A drone's hub needs a side wall to keep rain off its electronics. Datum: hub centre, x aft, z above ground.

The wall stands on a plate at z = 100, with outline (-84, ±35), (-81, ±55), (-60, ±76), (70, ±76), (100, ±50). It meets a canopy at z = 133, with outline (-108, ±35), (-86, ±55), (-63, ±78), (72, ±78), (104, ±52). Corners are 10 mm radius. The canopy's lip hangs outside the wall at the sides and rear, but not across the front.

M3 screws from below hold the wall at (0, ±70). Four more pass up to the canopy at (±34, ±70), and their clamping force goes through this part.

Four 20 mm tubes leave at 45 degrees, with their axes at z = 115 where they are 70 mm out, rising 1.5 degrees. A 7 mm push button sits at the rear, y = -22, z = 117. A 1.2 mm aerial lead leaves beside each tube. At the front, a deck passes with its underside at z = 148, and spray must not get in beneath it. Sixty a year.

The wall flares, four tubes pierce it at angles, and columns stand inside. A mould would need side cores for every tube, too much for sixty a year. I print it upright in PA12 powder and paint it against rain.

The wall is 2.4 mm thick, measured level. Round each tube a 27 mm sleeve, bored 20.8, shields the opening; its 0.4 mm of play keeps arm loads out of the nylon.

Six 8 mm columns run the full 33 mm from plate to seam and are ribbed to the wall. Four have 3.4 mm through holes, so the canopy screws squeeze a solid column and not the thin wall. The two at x = 0 take threaded inserts from below.

At the front a 52 mm wide upstand rises to 0.4 mm under the deck and blocks spray. Notches of 4 x 2.5 mm at the foot let the aerial leads out, and drain the bay at its lowest point.

The part in CadQuery (millimetres):

```python
"""Hub shell. Side wall round the hub, with a sleeve for each arm and columns for the screws."""

import math
import cadquery as cq

M3_CLEAR = 3.4
M3_INSERT = 4
INSERT_L = 6
ARM_ANGLES = (135, 45, 315, 225)
CLAMP_R = 70
ARM_Z, DIHEDRAL = 115, 1.5
TUBE_D = 20
PLATE_T = 2
CLAMP_L = 32
CLAMP_H = 15
LOWER_Z, UPPER_Z = ARM_Z - CLAMP_H, ARM_Z + CLAMP_H  # the plates' inner faces
TOP_Z = UPPER_Z + PLATE_T
SEAM_Z, WALL = 133, 2
HUB_W, HUB_REAR, NECK_X, BREAST_X = 78, 104, -108, -84
PLAN = [(NECK_X, 35), (-86, 55), (-63, HUB_W), (72, HUB_W), (HUB_REAR, 52)]  # half of the seam's outline
FOOTPRINT = [(BREAST_X, 35), (-81, 55), (-60, HUB_W - 2), (70, HUB_W - 2), (HUB_REAR - 4, 50)]  # and of the shell's foot
PLAN_R = 10
SLEEVE_D, SLEEVE_FROM, SLEEVE_TO = 27, 95, 111
COLUMN_D, COLUMN_Y, COLUMN_X = 8, 70, 34
CANOPY_SCREWS = [(i * COLUMN_X, j * COLUMN_Y) for i in (-1, 1) for j in (-1, 1)]
SHELL_SCREWS = [(0, COLUMN_Y), (0, -COLUMN_Y)]
BUTTON_D, BUTTON_Y, BUTTON_Z = 7, -22, 117
SHELL_PLAY = 0.4
UPSTAND_W, NOTCH_Y, AERIAL_NOTCH = 52, 12, (4, 2.5)  # the neck's wall under the deck, and the aerial leads' way out
POST_L = 16
DECK_Z = TOP_Z + POST_L
QUARTERS = ((-1, 1), (1, 1), (1, -1), (-1, -1))


def whole(half):
    """An outline from its +y half."""
    return [(x, -y) for x, y in half] + half[::-1]


def plan(half, inset=0):
    """A rounded outline of the hub."""
    outline = cq.Wire.makePolygon([cq.Vector(x, y, 0) for x, y in whole(half)], close=True)
    if inset:
        outline = outline.offset2D(-inset, "intersection")[0]
    return cq.Sketch().face(outline).vertices().fillet(PLAN_R - inset)


def hub_body(inset=0):
    foot = plan(FOOTPRINT, inset).moved(cq.Location((0, 0, LOWER_Z)))
    seam = plan(PLAN, inset).moved(cq.Location((0, 0, SEAM_Z)))
    return cq.Workplane("XY").placeSketch(foot, seam).loft(ruled=True)


def on_arm(angle, radius):
    """The workplane across an arm's axis, so far out from the middle, facing outward."""
    return cq.Workplane(
        cq.Plane(
            cq.Location((0, 0, 0), (0, 0, 1), angle)
            * cq.Location((CLAMP_R, 0, ARM_Z), (0, 1, 0), 90 - DIHEDRAL)
            * cq.Location((0, 0, radius - CLAMP_R))
        )
    )


floor = cq.Workplane("XY", origin=(0, 0, LOWER_Z))
button = cq.Workplane("YZ", origin=(HUB_REAR, BUTTON_Y, BUTTON_Z))

part = hub_body()
for angle in ARM_ANGLES:
    part = part.union(on_arm(angle, SLEEVE_FROM).circle(SLEEVE_D / 2).extrude(SLEEVE_TO - SLEEVE_FROM))
part = part.union(button.circle(BUTTON_D + 1).extrude(-2 * WALL))
part = part.cut(hub_body(1.2 * WALL))

columns = (
    floor.pushPoints(CANOPY_SCREWS + SHELL_SCREWS)
    .circle(COLUMN_D / 2)
    .extrude(SEAM_Z - LOWER_Z)
)
webs = (
    floor.pushPoints([(x, math.copysign(COLUMN_Y + 2.9, y)) for x, y in CANOPY_SCREWS + SHELL_SCREWS])
    .rect(COLUMN_D, 5.8)
    .extrude(SEAM_Z - LOWER_Z)
)
part = part.union(columns.union(webs))

upstand = cq.Workplane("XY", origin=(NECK_X, 0, SEAM_Z)).box(
    WALL, UPSTAND_W, DECK_Z - SHELL_PLAY - SEAM_Z, centered=(False, True, False)
)
part = part.union(upstand)

part = part.cut(floor.pushPoints(CANOPY_SCREWS).circle(M3_CLEAR / 2).extrude(SEAM_Z - LOWER_Z))
part = part.cut(floor.pushPoints(SHELL_SCREWS).circle(M3_INSERT / 2).extrude(INSERT_L + 2))
for angle in ARM_ANGLES:
    part = part.cut(on_arm(angle, SLEEVE_FROM - 8).circle(TUBE_D / 2 + 0.4).extrude(SLEEVE_TO - SLEEVE_FROM + 9))
for a, (i, j) in zip(ARM_ANGLES, QUARTERS):  # they drain the bay too
    notch = (
        cq.Workplane("XY")
        .box(CLAMP_L, *AERIAL_NOTCH, centered=(True, True, False))
        .translate((SLEEVE_FROM, -i * j * NOTCH_Y, LOWER_Z))
        .rotate((0, 0, 0), (0, 0, 1), a)
    )
    part = part.cut(notch)

part = part.cut(button.circle(BUTTON_D / 2 + 0.2).extrude(10, both=True))
part = part.cut(button.workplane(offset=-2 * WALL).circle(BUTTON_D - 1).extrude(-2 * WALL))

for side in (-1, 1):  # upright groove in each side at x = 0, 1 mm wide and 0.5 mm deep
    groove = (
        cq.Workplane("YZ")
        .polyline([
            (side * (HUB_W - 2.5), LOWER_Z),
            (side * (HUB_W + 2), LOWER_Z),
            (side * (HUB_W + 2), SEAM_Z),
            (side * (HUB_W - 0.5), SEAM_Z),
        ])
        .close()
        .extrude(0.5, both=True)
    )
    part = part.cut(groove)

result = part
```
